A sample tray lifts off its carriage for cleaning and must return to the same place. One lug on its rear rail sets its position in both directions; a second pin elsewhere only stops it turning.

Datum: back of the lug on the rail, level with the tray's underside; x along the rail to the tray's nearer end, y away from the rail, z up.

- Rail: 40 high, with a slot for M4 nuts at z = 10.
- Locating pin from below at (14, 36): 8 mm diameter for 2 mm, then a 15° taper, 10 high in all.
- M6 thumb screw from above at (−10, 36), 30 long under its collar, into a plate 9.53 thick directly below. It must not affect the position.
- If the tray is caught, the stalled drive pushes it with 1070 N along x.
- Quantity: 10 a year.

Position comes from one reamed hole, 8.03 mm on the 8 mm pin, with a 0.5 mm lead-in underneath. The hole for the thumb screw is 9 mm, so the M6 screw clamps without steering the tray.

The lug is sawn from 6061-T6 flat bar, 47.6 × 22.2 mm, 76 mm long, then drilled and reamed. The height leaves 30 − 22.2 = 7.8 mm of thumb screw thread in the plate. The width leaves 11.6 mm beyond the hole centres.

This pin takes the whole drive force. On its 2 mm land, less the lead-in, the pressure is 1070 / (8 × 1.5) = 89 MPa, which the alloy carries. The screws' grip on the rail is to be tested.

Two M4 screws hold the lug to the rail, 30 mm to each side and 10 mm up. They are counterbored 32.6 mm deep from the free face, so short screws with 15 mm of grip reach the slot. Their bores pass outside the pin hole.

The part in build123d (millimetres):

```python
"""Tray lug."""

from build123d import *

Y = Vector(0, 1, 0)
Z = Vector(0, 0, 1)
SIDES = (-1, 1)
CLEAR = {3: 3.4, 4: 4.5, 5: 5.5, 6: 6.6, 8: 9}
COUNTERBORE = {4: 8, 6: 11}
LEAD_IN = 0.5
TRAY_GRID, TRAY_TALL = 20, 40
TRAY_SLOTS = (TRAY_GRID / 2, TRAY_TALL - TRAY_GRID / 2)
LUG_L, LUG_W, LUG_H, LUG_GRIP, LUG_SCREW = 76, 47.625, 22.225, 15, 30  # length, width, height; the rail screws' grip, and their distance from the lug's middle
LUG_REACH = 36
LUG_THUMB = -10
LUG_PIN = 14
PIN_D = 8
PIN_SLIP = 0.03


def sunk(size, depth):
    """A counterbored clearance hole at the current locations."""
    CounterBoreHole(CLEAR[size] / 2, COUNTERBORE[size] / 2, depth)


def seat(diameter, depth=None):
    """A bore with a lead-in at the current locations."""
    CounterSinkHole(diameter / 2, diameter / 2 + LEAD_IN, depth, 90)


def at(point, z=Z, x=None):
    """The place whose origin is point and whose axes are z and x."""
    return Plane(origin=point, x_dir=x, z_dir=z).location


def lug_blank(outward):
    """Its back, y = 0, lies on the tray's rear rail; outward is the way along x to the tray's nearer end."""
    with BuildPart() as lug:
        Box(LUG_L, LUG_W, LUG_H, align=(Align.CENTER, Align.MIN, Align.MIN))
        with Locations(*[at((x * LUG_SCREW, LUG_W, TRAY_SLOTS[0]), Y) for x in SIDES]):
            sunk(4, LUG_W - LUG_GRIP)
        with Locations((outward * LUG_THUMB, LUG_REACH)):
            Hole(CLEAR[8] / 2)  # wide, so that only the pins place the tray
    return lug.part


with BuildPart() as lug:
    add(lug_blank(1))
    with Locations(at((LUG_PIN, LUG_REACH), -Z)):
        seat(PIN_D + PIN_SLIP)

result = lug.part
```
